Needed: 500 a year of the skin that closes the top, front and back of a small outdoor robot, 220 mm wide. Datum: ground, robot's centre; x across, y along, z up (mm).

- It rests on flanges of two side plates: z 198 to y ±64.3, then 40° down to y ±188, then upright to z 48.
- M5 screws go into those flanges at x ±96.5: (y, z) = (±44, 198), (±91.3, 175.3), (±158.7, 118.8), (±188, 86.5), (±188, 57.5).
- Top access for a 75 x 55 payload, under a 176 x 114 cover with M5 screws at 166 x 104.
- Front and back: two lamp covers each, centred x ±50.3, z 74.5, M5 screws 52.4 apart; wires pass 8.5 above centre.
- Room for a sensor looking out at each end.
- At the rear: stop button (16 barrel, 30 head), start button (16 barrel), charge socket (12 barrel, 11 over flats).
- A hand leans on top with 100 N.

One strip of 2 mm aluminium with four main bends covers nose, slopes, roof and tail, so there are no joints between these panels to seal or align. That does not make it rainproof: the sensor slots are open, and the cover on the roof has a joint of its own. Laser cutting makes the large openings in the same setting.

The sensor places cost no extra piece. A slot 152 mm wide is cut in each slope, and its metal is bent inward as a shelf 148 mm wide and 29 mm deep, rising 7° inward. The three controls sit in the flat strip below the rear slot.

The roof opening is 160 × 98 mm with 8 mm corner chamfers. The cover's clinch nuts need 7.1 mm from their centres to an edge. A square corner would leave 4.2 mm; the chamfer leaves 9.9 mm.

Holes over the side flanges are 5.8 mm, to take up bend scatter. Holes for clinch nuts are 6.4 mm. Small notches end each main bend. Two 16.5 mm ports and an 18 mm hole at each end stay open for the user.

The part in CadQuery (millimetres):

```python
"""Shell. Nose, slopes, roof and tail in one sheet; the metal of each slot is bent in as a shelf."""

from math import atan2, cos, degrees, radians, sin, tan
import cadquery as cq

SHEET = 2
BEND_R = 2
BODY_W = 220
BODY_L = 380
ROOF_L = 130
ROOF_Z = 200
BELLY_Z = 48
SLOPE = 40  # of both slopes, in degrees from level
CORNER_R = 2
NOSE_Z = ROOF_Z - (BODY_L - ROOF_L) / 2 * tan(radians(SLOPE))
M5_WIDE = 5.8
CLINCH_HOLE_D = 6.4
SCREW_X = 96.5
RELIEF_W = 2
ROOF_FLANGE = 98, 88
SLOPE_FLANGE = 100, 88
SLOPE_FLANGE_S = 80  # its middle, down the slope
NOSE_FLANGE = 34, 29
NOSE_FLANGE_Z = 72
NOTCH_DEPTH, NOTCH_LEG = 2.5, 2.5  # at both ends of the shell's bends
PORT_D, PORT_X, PORT_S = 16.5, 67.5, 21
SLOT_W, SLOT_TOP_S, SLOT_END_S, SLOT_CHAMFER = 152, 46.5, 79.5, 10
SHELF_S, SHELF_L, SHELF_TILT, SHELF_CHAMFER = 77, 29, 7, 9
SHELF_W = SLOT_W - 2 * RELIEF_W
SHELF_HOLE_D = 3
SHELF_HOLES = [(0, 12), (13, 12), (21, 24.5), (66.5, 8.5)]  # each on both sides
SHELF_SLOT_AT, SHELF_SLOT_L, SHELF_SLOT_ANGLE = (42, 16.5), 11, 66
LIGHT_X, LIGHT_Z = 50.3, 74.5
LIGHT_PITCH = 52.4
LAMP_WIRE_D, LAMP_WIRE_PITCH, LAMP_WIRE_Z = 2, 28.5, 83
NOSE_HOLE_D = 18
HATCH_PITCH = 166, 104
OPENING_W, OPENING_L, OPENING_CHAMFER = 160, 98, 8
STOP_AT, START_AT, JACK_AT, PANEL_PLAY = (0, 134), (75, 116), (-75, 116), 0.2
STOP_BARREL = (16, 9.5)
BUTTON_BARREL = 16
JACK_NECK = (12, 14)
JACK_FLATS = 11


def facing(y, z, angle):
    """A panel's outer face through (y, z), its normal leaning from +z toward the nose by angle."""
    return cq.Plane(origin=(0, y, z), xDir=(1, 0, 0), normal=(0, -sin(radians(angle)), cos(radians(angle))))


def along(plane, distance):
    """The (y, z) of the point at a distance up the middle of a panel."""
    return plane.toWorldCoords((0, distance, 0)).toTuple()[1:]


def at_tail(body):
    """A body of the front half, turned round to the rear half."""
    return body.rotate((0, 0, 0), (0, 0, 1), 180)


def both_ends(body):
    return body.union(at_tail(body))


def both_sides(points):
    return sorted({(way * x, y) for x, y in points for way in (-1, 1)})


ROOF = facing(0, ROOF_Z, 0)
FRONT_SLOPE = facing(-ROOF_L / 2, ROOF_Z, SLOPE)
NOSE = facing(-BODY_L / 2, 0, 90)
SHELF = facing(*along(FRONT_SLOPE, -SHELF_S), SHELF_TILT)
SLOPE_SEAT = facing(*along(FRONT_SLOPE, -SLOPE_FLANGE_S), SLOPE)
NOSE_SEAT = facing(*along(NOSE, NOSE_FLANGE_Z), 90)


def mirrored(half):
    """A line of (y, z) points in the front half, run on through the rear half."""
    return [*half, *[(-y, z) for y, z in reversed(half)]]


SHELL_LINE = mirrored([(-BODY_L / 2, BELLY_Z), (-BODY_L / 2, NOSE_Z), (-ROOF_L / 2, ROOF_Z)])


def turns(line):
    """Heading of each leg of a line, and the angle by which it turns left at each point."""
    headings = [atan2(b[1] - a[1], b[0] - a[0]) for a, b in zip(line, line[1:])]
    return headings, [0, *[b - a for a, b in zip(headings, headings[1:])], 0]


def parallel(line, distance):
    """The line shifted to its left."""
    headings, angles = turns(line)
    middles = [heading + angle / 2 for heading, angle in zip([headings[0], *headings], angles)]
    return [(y - distance * sin(m) / cos(a / 2), z + distance * cos(m) / cos(a / 2)) for (y, z), m, a in zip(line, middles, angles)]


def bent_sheet(line, width):
    """A bent sheet with its outer face on the line, which turns right at each bend."""
    other = parallel(line, -SHEET)
    sheet = (
        cq.Workplane("YZ", origin=(-width / 2, 0, 0))
        .polyline([*line, *other[::-1]])
        .close()
        .extrude(width)
    )
    for outer, inner in zip(line[1:-1], other[1:-1]):
        sheet = sheet.edges(cq.selectors.NearestToPointSelector((0, *outer))).fillet(BEND_R + SHEET)
        sheet = sheet.edges(cq.selectors.NearestToPointSelector((0, *inner))).fillet(BEND_R)
    return sheet


def cut_corners(width, y0, y1, top):
    """Corners of a rectangle with its upper corners cut by (across, along)."""
    right = [(width / 2, y0), (width / 2, y1 - top[1]), (width / 2 - top[0], y1)]
    return right + [(-x, y) for x, y in reversed(right)]


def slope_cutouts():
    return (
        cq.Workplane(FRONT_SLOPE)
        .polyline(cut_corners(SLOT_W, -SLOT_END_S, -SLOT_TOP_S, (SLOT_CHAMFER, SLOT_CHAMFER)))
        .close()
        .pushPoints(both_sides([(PORT_X, -PORT_S)]))
        .circle(PORT_D / 2)
        .extrude(-SHEET)
    )


def shelf_plate(root):
    """The sensor shelf from root to its tip, measured from its bend."""
    plate = (
        cq.Workplane(SHELF)
        .polyline(cut_corners(SHELF_W, root, SHELF_L, (SHELF_CHAMFER, SHELF_CHAMFER)))
        .close()
        .pushPoints(both_sides(SHELF_HOLES))
        .circle(SHELF_HOLE_D / 2)
        .extrude(-SHEET)
    )
    for way in (-1, 1):
        plate = plate.cut(
            cq.Workplane(SHELF)
            .pushPoints([(way * SHELF_SLOT_AT[0], SHELF_SLOT_AT[1])])
            .slot2D(SHELF_SLOT_L, SHELF_HOLE_D, way * SHELF_SLOT_ANGLE)
            .extrude(-SHEET)
        )
    return plate


def nose_cutouts():
    wires = [(LIGHT_X + way * LAMP_WIRE_PITCH / 2, LAMP_WIRE_Z) for way in (-1, 1)]
    return (
        cq.Workplane(NOSE)
        .pushPoints([(0, LIGHT_Z)])
        .circle(NOSE_HOLE_D / 2)
        .pushPoints(both_sides(wires))
        .circle(LAMP_WIRE_D / 2)
        .extrude(-SHEET)
    )


def roof_opening():
    return cq.Workplane(ROOF).rect(OPENING_W, OPENING_L).extrude(-SHEET).edges("|Z").chamfer(OPENING_CHAMFER)


def control_holes():
    """Holes for stop, start and charge socket in the rear slope."""
    jack = [(JACK_AT[0], -JACK_AT[1])]
    flats = cq.Workplane(FRONT_SLOPE).pushPoints(jack).rect(2 * JACK_NECK[0], JACK_FLATS + PANEL_PLAY).extrude(-SHEET)
    holes = (
        cq.Workplane(FRONT_SLOPE)
        .pushPoints(jack)
        .circle((JACK_NECK[0] + PANEL_PLAY) / 2)
        .extrude(-SHEET)
        .intersect(flats)
    )
    for (x, down), barrel in ((STOP_AT, STOP_BARREL[0]), (START_AT, BUTTON_BARREL)):
        holes = holes.union(
            cq.Workplane(FRONT_SLOPE).pushPoints([(x, -down)]).circle((barrel + PANEL_PLAY) / 2).extrude(-SHEET)
        )
    return at_tail(holes)


def screw_holes(seat, pitch):
    return cq.Workplane(seat).rarray(2 * SCREW_X, pitch, 2, 2).circle(M5_WIDE / 2).extrude(-SHEET)


shelf_root = SLOT_END_S - SHELF_S
root_line = [along(FRONT_SLOPE, -SLOT_END_S), along(SHELF, 0), along(SHELF, shelf_root)]

shell = bent_sheet(SHELL_LINE, BODY_W).edges("|Y and <Z").fillet(CORNER_R)

# What the notches take from the ends of the bends
headings = turns(SHELL_LINE)[0]
for corner, before, after in zip(SHELL_LINE[1:], headings, headings[1:]):
    for heading, middle in ((before, -NOTCH_LEG / 2), (after, NOTCH_LEG / 2)):
        shell = shell.cut(
            cq.Workplane("YZ", origin=(0, *corner))
            .transformed(rotate=(0, 0, degrees(heading)))
            .pushPoints([(middle, 0, -BODY_W / 2), (middle, 0, BODY_W / 2)])
            .box(NOTCH_LEG, 3 * SHEET, 2 * NOTCH_DEPTH)
        )

shell = (
    shell.cut(roof_opening())
    .cut(control_holes())
    .cut(both_ends(slope_cutouts()))
    .cut(both_ends(nose_cutouts()))
    .union(both_ends(bent_sheet(root_line, SHELF_W)))
    .union(both_ends(shelf_plate(shelf_root)))
)

hatch_screws = cq.Workplane(ROOF).rarray(*HATCH_PITCH, 2, 2).circle(CLINCH_HOLE_D / 2).extrude(-SHEET)
light_screws = (
    cq.Workplane(NOSE)
    .pushPoints(both_sides([(LIGHT_X + way * LIGHT_PITCH / 2, LIGHT_Z) for way in (-1, 1)]))
    .circle(CLINCH_HOLE_D / 2)
    .extrude(-SHEET)
)
shell = (
    shell.cut(screw_holes(ROOF, ROOF_FLANGE[1]))
    .cut(both_ends(screw_holes(SLOPE_SEAT, SLOPE_FLANGE[1])))
    .cut(both_ends(screw_holes(NOSE_SEAT, NOSE_FLANGE[1])))
    .cut(hatch_screws)
    .cut(both_ends(light_screws))
)

result = shell
```
